- Closes the drive end of a ball screw module and holds the screw's fixed bearings. 400 a year.
- Datum: screw axis; y across, z up.
- Bearings: two angular contact, 12 x 28 x 8, loaded from the inner side by a retainer with M4 at y ±13, z ±13.
- Base: seat at z -33, 21 mm long, 107 mm between walls; M6 threads at y ±45.5 and 5 mm dowel seats at y ±36, all 10 mm from the base's end.
- Side covers: 130 mm apart inside, ribs to 126 mm at z 11 to 17; lips at z 31 to 35 start at y ±40 and take M4 at y ±55.
- Strip clamp on top, z 35: M4 at y ±30.
- Motor plate outside: M5 at y ±20, z ±24; dowels 5 at y ±33, z 0.
- Two bumpers inside, M6 studs at y ±34, z 12.
- Loads: screw thrust 2.07 kN either way. At the stop the bumpers push outward with 5.8 kN while the screw pulls back with 2.07 kN.

The block has to hold a bearing seat true to the screw line and pass the stop load into the base. I mill it from 6061-T6 plate, 20 mm thick, with outline and seat in one set-up, all but the two steps under the covers' lips. Their inner corners are sharp, so I mill them from above, along with the screw holes.

The seat is 28 mm, 16 mm deep for both bearings. A 23 mm bore behind it leaves a 2.5 mm shoulder for the outer ring.

The foot is 106.4 mm wide, 0.3 mm clear of each wall, so the two dowels alone locate it. Above the covers' ribs it widens to 129.2 mm to carry their lips.

Dowels take the net 3.8 kN along the screw, 1.9 kN each. Tipping is harder: 5.8 kN x 45 mm less 2.07 kN x 33 mm is about 194 N m. The M6 screws stand 10 mm from the edge, so each sees 9.7 kN, against yield at about 12 kN in class 80. That is close, and a stop test should confirm it.

The part in build123d (millimetres):

```python
"""Bearing block. x runs outward from its inner face; z = 0 is the base's underside, 45 below the screw axis."""

from types import SimpleNamespace as Sizes
from build123d import *

XP = (1, 0, 0)
XN = (-1, 0, 0)
ZP = (0, 0, 1)
ZN = (0, 0, -1)
BELOW = (Align.CENTER, Align.CENTER, Align.MAX)
CUT = Mode.SUBTRACT
PITCH = {2: 0.4, 3: 0.5, 4: 0.7, 5: 0.8, 6: 1}
CLEARANCE = {2: 2.4, 3: 3.4, 4: 4.5, 5: 5.5, 6: 6.6}
COUNTERBORE = {3: 6, 4: 7.5, 5: 9.5, 6: 11}
PRESS = 0.02  # a reamed hole is this much under its pin
LEAD_IN = 0.5
PROFILE_PLAY = 0.4  # beside an extruded or sawn face
MILL_CORNER = 5.5
SUPPORT = Sizes(name="Support", length=570, height=70, carriage=344, rail=520, cover_screws=(30, 285, 540), sensor_rails=(156, 414), sensors=())
X = Sizes(name="X", length=554, height=80, carriage=336, rail=510, cover_screws=(40, 277, 514), sensor_rails=(168, 392), sensors=(149, 397, 427))
HALF = 67.5
SEAT_Z = 12  # the base's seat, on which the block stands
CHANNEL_Y = 53.5  # between the base's walls
COVER_WALL = 2.5
LIP_Y, LIP = 40, 4
END_PLATE, END_BLOCK = 10, 20
BLOCK_SCREW_Y, BLOCK_SCREW_Z, BLOCK_SHOULDER = 45.5, 42, 17
BLOCK_FIT, BLOCK_PLAY = 0.03, 0.3  # beside an end block that its pocket locates, and beside one that dowels locate
LIP_SCREW_Y = 55
CLAMP_SCREW_Y = 30
RAIL_Y = 36
SCREW_16 = Sizes(d=16, lead=10, axis=45, nut=28, nut_body=47, flange=48, flats=40, flange_thick=10, circle=38, angles=(-45, 0, 45), screw=5, fixed=(12, 28, 8), floating=(10, 26, 8),
                 spacer=5, journal=30, drive=10, tip=62, stub=11, groove=9.6, clip=1, lock=(19, 8), sunk=0, head="Button", bolt=20, inlet=(7, 17))
RETAINER_SCREW = 13
BUMPER = (20, 25, 6, 8)
BUMPER_Y = 34
BUMPER_DOWN = 23
PLATE_SCREW = (20, 24)
PLATE_DOWEL_Y = 33
SPAN = 718
X_SETBACK = 8
SUPPORT.frame = Pos(END_PLATE, HALF, 0)
X.frame = Pos(X_SETBACK + END_PLATE, HALF + SPAN, 0)


def facing(point, way):
    return Plane(point, z_dir=way).location


def mirrored(half):
    """A whole outline from its right half."""
    return [*half, *((-p[0], *p[1:]) for p in reversed(half))]


def outline(corners):
    """A sketch through corners (u, v) or (u, v, fillet radius)."""
    with BuildSketch(mode=Mode.PRIVATE) as sketch:
        Polygon(*(c[:2] for c in corners), align=None)
        for u, v, radius in (c for c in corners if len(c) > 2 and c[2]):
            fillet(sketch.vertices().sort_by_distance((u, v, 0))[0], radius)
    return sketch.sketch


def prism(plane, corners, start, end, mode=Mode.ADD):
    extrude(plane.offset(start) * outline(corners), amount=end - start, dir=plane.z_dir, mode=mode)


def drill(points, way, d, depth):
    with Locations(*(facing(p, way) for p in points)):
        Cylinder(d / 2, depth, align=BELOW, mode=CUT)


def cone(points, way, mouth, d):
    with Locations(*(facing(p, way) for p in points)):
        Cone(d / 2, mouth / 2, (mouth - d) / 2, align=BELOW, mode=CUT)


def tap(points, way, m, depth, blind=True):
    drill(points, way, m, depth)
    if blind:
        drill(points, way, m - PITCH[m], depth + 2 * PITCH[m])


def ream(points, way, d, depth, blind=True):
    drill(points, way, d, depth)
    if blind:
        drill(points, way, round(d) - 0.2, depth + 1)


def counterbore(points, way, m, depth, sunk):
    drill(points, way, CLEARANCE[m], depth)
    drill(points, way, COUNTERBORE[m], sunk)


def seat(point, way, d, depth):
    """A bored seat with its lead-in."""
    drill([point], way, d, depth)
    cone([point], way, d + 2 * LEAD_IN, d)


def grid(xs, ys, zs):
    """All combinations; a plain number stands for itself."""
    xs, ys, zs = (v if isinstance(v, (tuple, list)) else (v,) for v in (xs, ys, zs))
    return [(x, y, z) for x in xs for y in ys for z in zs]


def pair(offset, middle=0):
    return (middle - offset, middle + offset)


def plate_dowels(x, axis=0):
    return grid(x, pair(PLATE_DOWEL_Y), axis)


def thrust_dowels(x):
    """They carry the screw's thrust and the bumpers' load from an end block into the base."""
    return grid(x, pair(RAIL_Y), SEAT_Z)


def end_block_body(module, bumper_face):
    """What all end blocks share: they stand in the base's channel and carry the covers' lips, the strip clamp and two bumpers."""
    top, play = module.height, BLOCK_FIT if module is SUPPORT else BLOCK_PLAY
    foot, wide, crown, shoulder = CHANNEL_Y - play, HALF - COVER_WALL - PROFILE_PLAY, LIP_Y - PROFILE_PLAY, top - BLOCK_SHOULDER
    prism(Plane.YZ, mirrored([(foot, SEAT_Z), (foot, shoulder, MILL_CORNER), (wide, shoulder), (wide, top - LIP), (crown, top - LIP), (crown, top)]), 0, END_BLOCK)
    counterbore(grid(END_BLOCK / 2, pair(BLOCK_SCREW_Y), top - LIP), ZP, 6, top, top - LIP - BLOCK_SCREW_Z)
    tap(grid(END_BLOCK / 2, pair(LIP_SCREW_Y), top - LIP), ZP, 4, 9.5)
    tap(grid(END_BLOCK / 2, pair(CLAMP_SCREW_Y), top), ZP, 4, 10)
    tap(grid(bumper_face, pair(BUMPER_Y), top - BUMPER_DOWN), XP if bumper_face else XN, BUMPER[2], BUMPER[3] + 2)


axis, (_, outside, width) = SCREW_16.axis, SCREW_16.fixed
with BuildPart() as end:
    end_block_body(X, 0)
    seat((0, 0, axis), XN, outside, 2 * width)  # for two 7001 bearings
    drill([(0, 0, axis)], XN, outside - 5, END_BLOCK)
    tap(grid(0, pair(RETAINER_SCREW), pair(RETAINER_SCREW, axis)), XN, 4, 9)
    tap(grid(END_BLOCK, pair(PLATE_SCREW[0]), pair(PLATE_SCREW[1], axis)), XP, 5, 11)
    ream(plate_dowels(END_BLOCK, axis), XP, 5 - PRESS, 7)
    ream(thrust_dowels(END_BLOCK / 2), ZN, 5 - PRESS, 10)

result = end.part
```
